Root of a powered prosthetic finger: it joins the finger's drive to the palm, and lets a clinic change the finger with one M3 screw. 480 a year. Datum: knuckle pivot, X across, Y to the back of the hand, Z to the fingertip, in mm.
- Palm: seat at z −21, 14 wide, y −9 to 6, with a pocket 7.1 wide, y −5 to 1.1, 8.7 deep. The screw enters from the palm side at z −26.
- A fixed gear, 4 wide and 8.4 radius, is held by Ø2 × 10 pins at (y, z) = (−3.5, −3.5) and (−0.2, −5.0). It carries the pivot.
- Drive lugs of 3 radius turn beside it. Outside them, from 6.6 off centre, turn the ears of the drive's cover, of 3.4 radius.
- The opening drive must stop at 25°, on its flat palm face, 5.75 from the pivot.
- A 5 × 2.4 × 2.7 plug stands on the seat at y 3.9.
- Worst load: 314 N along +Z at y −21.8.

The load tries to lever the block out of the palm, so a tongue fills the pocket and takes the bending. It is 7 by 6 mm and 8.5 mm long. The force passes 19.8 mm from its middle: 6.2 N m over about 36 mm³ is 170 MPa. 7075-T6 carries that with a factor near three, and the block is milled from it, tumbled and anodised. The M3 thread crosses the tongue lower down, where much of the bending has already gone into the pocket's walls, and the screw only keeps it from pulling out.

Above the seat the body is 14 mm wide, with a 4.1 mm slot for the gear. The pins cross the slot and bear on both sides of it. The block itself never touches the pivot, and is hollowed round it to clear the turning lugs and ears.

The open stop is a land 6 mm wide and 3.5 mm long, cut at 25° so that the drive meets it face to face. The plug's pocket is open to the back, so its leads can be laid in. Tongue edges are rounded to suit the milled pocket, and chamfered at the tip.

The part in FreeCAD (millimetres):

```python
"""Knuckle block."""

import math
import FreeCAD as App
import Part
from FreeCAD import Vector

KNUCKLE_RANGE = (25, 115)
SLIP = 0.1
LEAD_IN = 0.3
PIVOT_RISE = 26
WORM_LENGTH = 6
BUSH_LENGTH = 2.2
BUSH_FLANGE = 0.5
WORM_ROOM = WORM_LENGTH / 2 + BUSH_FLANGE + 0.05
WORM_SUPPORT = WORM_ROOM + BUSH_LENGTH
BLOCK_WIDTH, BLOCK_PALM, BLOCK_ROUND, BLOCK_END, BLOCK_BACK = 14, -9, 4, -21, 5.5
BLOCK_NOSE, BLOCK_RAMP, BLOCK_SLAB, BLOCK_BODY = (-5.3, -2), -10, -4.4, -18.3
HORN_WIDTH, HORN_IN, HORN_OUT, HORN_TOP = 10.6, 3.2, 7.2, 1.6
TONGUE_WIDTH, TONGUE_Y, TONGUE_END, TONGUE_ROUND = 7, (-5, 1), -29.5, 1.7
WHEEL_SLOT = 4.1
WHEEL_SLOT_END = -10.2
STOP_WIDTH, STOP_LAND, STOP_ROUND, STOP_GAP = 6, (-10.5, -14), 1.65, 0.02
WHEEL_PIN_D = 2
WHEEL_PIN_R = 5
WHEEL_PIN_ANGLES = (-45, -2)
PLUG_WIDTH = 5
PLUG_HEIGHT = 2.4
PLUG_Y = 3.9
PLUG_ROUND = 0.85
CAP_EAR = 3.4


def sin(degrees):
    return math.sin(math.radians(degrees))


def cos(degrees):
    return math.cos(math.radians(degrees))


def side(face, width):
    """Stands a profile up in (y, z) and extrudes it along X, centred on x = 0."""
    face.Placement = App.Placement(Vector(-width / 2, 0, 0), App.Rotation(Vector(1, 1, 1), 120))
    return face.extrude(Vector(width, 0, 0))


def level(face, z, height):
    """Extrudes a profile in (x, y) along Z, from z."""
    return face.translated(Vector(0, 0, z)).extrude(Vector(0, 0, height))


def outline(*corners):
    """A polygon of (u, v), or (u, v, radius) for a rounded corner."""
    points = [Vector(c[0], c[1], 0) for c in corners]
    count = len(points)
    bends = []
    for i, corner in enumerate(corners):
        p = points[i]
        if len(corner) > 2:
            radius = corner[2]
            to_last = (points[i - 1] - p).normalize()
            to_next = (points[(i + 1) % count] - p).normalize()
            half = to_last.getAngle(to_next) / 2
            reach = radius / math.tan(half)
            middle = p + (to_last + to_next).normalize() * (radius / math.sin(half) - radius)
            bends.append((p + to_last * reach, middle, p + to_next * reach))
        else:
            bends.append((p, None, p))
    edges = []
    for i, (start, middle, end) in enumerate(bends):
        if middle is not None:
            edges.append(Part.Arc(start, middle, end).toShape())
        edges.append(Part.LineSegment(end, bends[(i + 1) % count][0]).toShape())
    return Part.Face(Part.Wire(edges))


def span(u0, u1, v0, v1, radius):
    return outline((u0, v0, radius), (u1, v0, radius), (u1, v1, radius), (u0, v1, radius))


def both(half):
    return -half, half


def rod(at, way, d, length):
    return Part.makeCylinder(d / 2, length, Vector(*at), Vector(*way))


def wheel_point(radius, angle):
    """(y, z) in the knuckle block of a point of the worm wheel; the angle runs from the wrist toward the back."""
    return radius * sin(angle), -radius * cos(angle)


def block_body(back, plug_y, open_angle):
    """All of the block but its tongue: ramp, horns, the stop that the open digit rests on, wheel slot and the pocket for the plug."""
    land = [swung((-WORM_SUPPORT - STOP_GAP, z), open_angle) for z in STOP_LAND]

    body = side(outline((BLOCK_PALM, BLOCK_END), (BLOCK_PALM, BLOCK_RAMP, 12), (*BLOCK_NOSE, 0.4), (BLOCK_SLAB + 1.2, BLOCK_NOSE[1]), (BLOCK_SLAB + 1.2, -4), (BLOCK_SLAB, -6.5), (BLOCK_SLAB, -12),
                        (BLOCK_SLAB + 1, -14), (BLOCK_SLAB + 1, BLOCK_BODY, 1.6), (back, BLOCK_BODY), (back, BLOCK_END)), BLOCK_WIDTH)
    body = body.cut(rod((-BLOCK_WIDTH, 0, 0), (1, 0, 0), 2 * (CAP_EAR + 0.3), 2 * BLOCK_WIDTH))

    horns = side(outline((BLOCK_SLAB - 0.2, BLOCK_NOSE[1]), (-2, BLOCK_NOSE[1]), (0, -HORN_IN + 0.5), (HORN_TOP, -HORN_IN, 0.6), (HORN_TOP, -HORN_OUT + 0.4, 1.2), (-2.4, -HORN_OUT, 1.7), (BLOCK_SLAB - 0.2, BLOCK_RAMP)), HORN_WIDTH)
    horns = horns.cut(rod((-BLOCK_WIDTH, 0, 0), (1, 0, 0), 2 * HORN_IN, 2 * BLOCK_WIDTH))

    foot = land[1][0]
    stop = side(outline((BLOCK_SLAB - 1, -HORN_OUT), (-2.4, -HORN_OUT), (BLOCK_SLAB - 0.2, BLOCK_RAMP, STOP_ROUND), *land, (foot, BLOCK_BODY, STOP_ROUND), (foot + 1.8, BLOCK_BODY), (foot + 1.8, BLOCK_END), (BLOCK_SLAB - 1, BLOCK_END)), STOP_WIDTH)

    block = body.fuse(horns).fuse(stop).removeSplitter()
    block = block.common(level(outline((-BLOCK_WIDTH / 2, BLOCK_PALM, BLOCK_ROUND), (BLOCK_WIDTH / 2, BLOCK_PALM, BLOCK_ROUND), (BLOCK_WIDTH / 2, back), (-BLOCK_WIDTH / 2, back)), BLOCK_END, -BLOCK_END))

    reach = -BLOCK_PALM + 1
    block = block.cut(Part.makeBox(WHEEL_SLOT, 2 * reach, 5 - WHEEL_SLOT_END, Vector(-WHEEL_SLOT / 2, -reach, WHEEL_SLOT_END)))
    for a in WHEEL_PIN_ANGLES:
        block = block.cut(rod((-BLOCK_WIDTH, *wheel_point(WHEEL_PIN_R, a)), (1, 0, 0), WHEEL_PIN_D, 2 * BLOCK_WIDTH))
    pocket = span(*both((PLUG_WIDTH + SLIP) / 2), plug_y - PLUG_HEIGHT / 2 - SLIP / 2, back + 2, PLUG_ROUND)
    return block.cut(level(pocket, BLOCK_END, BLOCK_BODY - BLOCK_END))


def swung(point, angle):
    y, z = point
    return y * cos(angle) - z * sin(angle), y * sin(angle) + z * cos(angle)


block = block_body(BLOCK_BACK, PLUG_Y, KNUCKLE_RANGE[0])

tongue = level(span(*both(TONGUE_WIDTH / 2), *TONGUE_Y, TONGUE_ROUND), BLOCK_END, TONGUE_END - BLOCK_END)
tongue = tongue.makeChamfer(LEAD_IN, [e for e in tongue.Edges if abs(e.CenterOfMass.z - TONGUE_END) < 0.001])
tongue = tongue.cut(rod((0, TONGUE_Y[0], -PIVOT_RISE), (0, 1, 0), 3, TONGUE_Y[1] - TONGUE_Y[0]))

result = block.fuse(tongue).removeSplitter()
Part.show(result)
```
